- See-through front and top over a row of open solvent baths. It keeps vapour in and swings up for loading.
- Datum: the horizontal hinge axis at its rear. The hood turns 105° about it.
- End plates stand 1,160 mm apart. The deck is 310.5 mm below the axis, with 2 mm buffers; its front edge is 144 mm ahead of the axis.
- The hinge leaf's front face is 4 mm ahead of the axis. It carries a rib under its rear edge and a cheek at each end.
- A steel frame, its upper edges 6.5 mm below the axis, carries the top and takes the gas struts' force.
- Handle: two M5 screws, 148 mm apart, 284.5 mm below the axis; about 6 N.
- Inside, a raised slide rack reaches to 53.5 mm below the axis and its fork to 69 mm ahead of it.
- Room temperature may vary by 20 K. Cleaned with detergent only.
- Yearly need: 200.

The technician has to see the baths, and the frame takes the strut forces, so a light clear sheet is enough. I use 5 mm tinted acrylic, laser cut, bent hot over a 5 mm inside radius and annealed, because stressed acrylic crazes in solvent vapour.

One bend joins the 140 mm deep top to the 307 mm high front. It saves a cemented seam along the most visible edge, and the upright front keeps the top from sagging there. The panel weighs about 0.51 m² x 5 mm x 1,190 kg/m³ = 3 kg.

The width is 1,156 mm, which leaves 2 mm at each end plate. Over 20 K the sheet grows 1,156 x 0.00007 x 20 = 1.6 mm in all, so it stays free.

The front ends 2 mm above the deck, on the buffers. The top's underside clears the raised rack by 47 mm. The handle's holes are 5.5 mm, so its screws don't press on their edges.

CAD program (FreeCAD, mm):

```python
"""Hood, shut. The hinge axis runs along x at y = 144, z = 475.5; x = 0 is mid-width, y points to the rear and z up."""

import math

import FreeCAD as App
import Part
from FreeCAD import Vector

HOOD_W, HOOD_T, HOOD_LOW, HOOD_TOP, HOOD_BACK = 1156, 5, 167, 474, 140
HANDLE_SPAN = 148
HANDLE_Z = 191
CLEAR = {3: 3.4, 4: 4.5, 5: 5.5}
SIDES = (-1, 1)


def folded(back, top, low, t, start, end):
    """Sheet of thickness t folded down from the top to the front, with an inside radius of t, from start to end along x."""
    bend = 2 * t  # outside radius

    def at(y, z):
        return Vector(start, y, z)

    def on_bend(radius):
        d = radius * math.sqrt(0.5)
        return at(bend - d, top - bend + d)

    outline = Part.Wire([
        Part.LineSegment(at(back, top), at(bend, top)).toShape(),
        Part.Arc(at(bend, top), on_bend(bend), at(0, top - bend)).toShape(),
        Part.LineSegment(at(0, top - bend), at(0, low)).toShape(),
        Part.LineSegment(at(0, low), at(t, low)).toShape(),
        Part.LineSegment(at(t, low), at(t, top - bend)).toShape(),
        Part.Arc(at(t, top - bend), on_bend(t), at(bend, top - t)).toShape(),
        Part.LineSegment(at(bend, top - t), at(back, top - t)).toShape(),
        Part.LineSegment(at(back, top - t), at(back, top)).toShape(),
    ])
    return Part.Face(outline).extrude(Vector(end - start, 0, 0))


hood = folded(HOOD_BACK, HOOD_TOP, HOOD_LOW, HOOD_T, -HOOD_W / 2, HOOD_W / 2)
for s in SIDES:
    hood = hood.cut(Part.makeCylinder(CLEAR[5] / 2, HOOD_T + 2, Vector(s * HANDLE_SPAN / 2, -1, HANDLE_Z), Vector(0, 1, 0)))

result = hood
Part.show(result)
```
